Two identical lugs carry the pivot of a foot pedal that sets a lift's floor brake. Datum: the pivot's axis.

- The pivot is a 12 mm pin that turns or stands in the lug.
- The lug hangs from a steel deck whose underside is 47 mm above the axis.
- A cross tube's face stands 18 mm ahead of the axis.
- A stud on the pedal sweeps behind the axis, never nearer than 71 mm, from 22 mm above it downwards.
- The pedal turns just inside the pair.
- With the brake set, the toggle pushes the pin up with 1.5 kN. A foot pressing on with 400 N, 187 mm behind the pin, forces the pedal against a stop about 22 mm below it. Foot and toggle together drive the pin rearwards with 4.0 kN. The two lugs share both loads.
- 800 a year.

The rearward load governs: 2.0 kN per lug, 47 mm below the deck, is 94 Nm at the root. A narrow strap would do for the upward push but not for this. The lug therefore widens from 20 mm under the pin to 62 mm at the deck, with its rear edge sloping back as a brace. At 6 mm thick the root sees 94 Nm / 3,840 mm³ = 24 MPa.

The front edge is upright, 17 mm ahead of the axis, and so clears the cross tube by 1 mm. The top rear corner is 65 mm from the axis, inside the stud's sweep.

The hole is 12.3 mm, which leaves play for the pin after coating, with about 10 mm of metal below it. It is a flat S235 profile, laser-cut with its hole, welded to the deck and powder-coated with it.

The model, in CadQuery:

```python
"""Pedal lug."""

import cadquery as cq

DECK_Z = 258
DECK_T = 6
UNDER_DECK = DECK_Z - DECK_T
PEDAL_Z = 205
PIN_D = 12
LUG_T = 6

result = (
    cq.Workplane("YZ")
    .polyline([
        (17, UNDER_DECK - PEDAL_Z),
        (17, -10),
        (8, -16),
        (-12, -16),
        (-45, UNDER_DECK - PEDAL_Z),
    ])
    .close()
    .moveTo(0, 0)
    .circle((PIN_D + 0.3) / 2)
    .extrude(LUG_T)
)
```
